- Curls the tip of a robot's finger or thumb as its first joint bends, by tying the tip to the base across the first bone.
- Two parallel pins of 1.5 mm, 39.05 mm apart.
- It moves in a slot 2.6 mm wide in the first bone, which is of nylon.
- Force along the link: up to about 100 N, pull or push.
- Each joint bends through about 90°, in dry indoor air, and is handled with bare skin.
- 1,000 a year.

At 100 N a thin flat bar is enough, and the slot wants one. The link is 1.5 mm thick, which leaves about 1 mm of side room in the slot.

The eyes are 4.4 mm across with 1.6 mm holes. That leaves 2.8 mm of metal beside the pin, and the bar between them is drawn in to the same 2.8 mm, so neither is the weak place: 100/(2.8 × 1.5) = 24 MPa. Pushing is no worry either, because a bar this short buckles only near 1 kN.

Stainless 304 needs no coating that would wear off against the nylon. The outline is cut by laser from sheet, which needs no die. The pin holes are drilled in a jig instead, since their fit and spacing decide how much the fingertip rattles. Tumbling takes off the burrs.

The model, in CadQuery:

```python
"""Finger link."""

import math
import cadquery as cq

PHALANX = 40
LINK_ROOT = (5.6, 2)
LINK_TIP = (-4.2, 4.2)
FINGER_LINK = math.dist(LINK_ROOT, (LINK_TIP[0], LINK_TIP[1] - PHALANX))

# the straight flank between an eye of radius 2.2 and a neck arc of radius 10 centred at (6, 11.4)
slope = math.asin((2.2 + 10) / math.hypot(6, 11.4)) - math.atan2(11.4, 6)
eye_x, eye_y = 2.2 * math.sin(slope), 2.2 * math.cos(slope)
neck_x, neck_y = 6 - 10 * math.sin(slope), 11.4 - 10 * math.cos(slope)

link = (
    cq.Workplane("XY")
    .moveTo(eye_x, -eye_y)
    .lineTo(neck_x, -neck_y)
    .tangentArcPoint((6, -1.4), relative=False)
    .lineTo(FINGER_LINK - 6, -1.4)
    .tangentArcPoint((FINGER_LINK - neck_x, -neck_y), relative=False)
    .lineTo(FINGER_LINK - eye_x, -eye_y)
    .threePointArc((FINGER_LINK + 2.2, 0), (FINGER_LINK - eye_x, eye_y))
    .lineTo(FINGER_LINK - neck_x, neck_y)
    .tangentArcPoint((FINGER_LINK - 6, 1.4), relative=False)
    .lineTo(6, 1.4)
    .tangentArcPoint((neck_x, neck_y), relative=False)
    .lineTo(eye_x, eye_y)
    .threePointArc((-2.2, 0), (eye_x, -eye_y))
    .close()
    .extrude(1.5)
    .faces(">Z")
    .workplane(origin=(0, 0, 0))
    .pushPoints([(0, 0), (FINGER_LINK, 0)])
    .hole(1.6)
)

result = link
```
